Please design the short upright at each front corner of a welded robot chassis; 40 a year.

Measure from the top of the chassis sill, on which the upright stands. The sill is 40 mm wide. A sloping 40 mm square tube comes down from behind at 52° to the horizontal. Its end is cut level and rests on the upright at 236.4 mm, with its front edge flush with the upright's front face. A 2 mm front panel lies against the upright's front face and is fixed to it at heights of 50 and 190 mm, on the upright's centre line. The panel must lie flat and come off for service, when there is no reach behind it.

The panel also carries the hinges of a light lid. Assume a person leaning on the nose puts 500 N down one upright. It lives outdoors, in rain and mud.

This is a short strut that also has to hold removable screws. I use 40 × 40 × 3 mm S235 box tube, the width of the sill below and the slope above, so the side walls line up for welding.

Because the sloping tube's end is already cut level, the post needs only two square saw cuts, 236.4 mm apart. But that level end is 40 / sin 52° = 50.8 mm from front to back, so it overhangs the post's rear by 10.8 mm. A bare tube leaves a 7 mm slot there, open to rain and mud, and its rear wall has nothing above it to weld to. So a 40 × 11 × 3 mm S235 strip is welded behind the post's top edge, flush with the saw cut and seamed from below, so that the top stays level. The slope's end rests on both and is welded to them with closed seams before the frame is painted. The section is about 426 mm², so 500 N gives little more than 1 MPa. Strength doesn't set the wall. The 3 mm is there for welding and for threads.

The panel's screws need threads in a tube that can't be reached inside once welded. Two 7 mm holes in the front wall, 50 and 190 mm from the lower end, take M5 rivet nuts set from outside. Each hole is countersunk to 9 mm, so the nut's head lies flush and the panel stays flat. The holes are drilled in a jig before welding.

The part in FreeCAD (millimetres):

```python
"""Nose post, drawn about the middle of its tube with its front towards -y, so the sill's top lies at z = -118.2.
Heights named _Z count from the ground, where the sill's top is FLOOR_Z."""

import math
import FreeCAD as App
import Part
from FreeCAD import Vector

BACK = Vector(0, 1, 0)
RIVET_HOLE, RIVET_SINK = {5: 7, 6: 9}, {5: 9, 6: 11}  # countersunk rivet nuts in the chassis tubes
TUBE, TUBE_WALL, TUBE_R = 40, 3, 5
FLOOR_Z = 290
TOP_Z = 808
END_Y = 1270
AXLE_Y, BAY = 755, 550  # each bay is centred on its axle
BAY_OUT = AXLE_Y + BAY / 2
BAY_END = BAY_OUT + TUBE / 2
NOSE_ANGLE = 52
NOSE_STRIP = 11  # the slope's level end overhangs the post's rear by 10.8
NOSE_Z = TOP_Z - (END_Y - BAY_END) * math.tan(math.radians(NOSE_ANGLE))
FRONT_PANEL_Z = (340, 480)


def rounded_bar(size, corner, length):
    """Square bar along z, centred, with rounded corners."""
    bar = Part.makeBox(size, size, length, Vector(-size / 2, -size / 2, -length / 2))
    return bar.makeFillet(corner, [e for e in bar.Edges if abs(e.CenterOfMass.z) < 0.001])


def frame_tube(length):
    """Square tube along z, centred."""
    outside = rounded_bar(TUBE, TUBE_R, length)
    inside = rounded_bar(TUBE - 2 * TUBE_WALL, TUBE_R - TUBE_WALL, length)
    return outside.cut(inside)


def nut_seat(d, place):
    """Cutter for a rivet nut's hole and its 90 degree countersink, going in from the front."""
    hole = Part.makeCylinder(RIVET_HOLE[d] / 2, TUBE_WALL + 1, place, BACK)
    sink = Part.makeCone(RIVET_SINK[d] / 2, 0, RIVET_SINK[d] / 2, place, BACK)
    return hole.fuse(sink)


post_l = NOSE_Z - FLOOR_Z
post = frame_tube(post_l)
for z in FRONT_PANEL_Z:
    post = post.cut(nut_seat(5, Vector(0, -TUBE / 2, z - (NOSE_Z + FLOOR_Z) / 2)))

# a welded strip under the overhang, flush with the post's top
strip = Part.makeBox(TUBE, NOSE_STRIP, TUBE_WALL, Vector(-TUBE / 2, TUBE / 2, post_l / 2 - TUBE_WALL))

result = post.fuse(strip).removeSplitter()
Part.show(result)
```
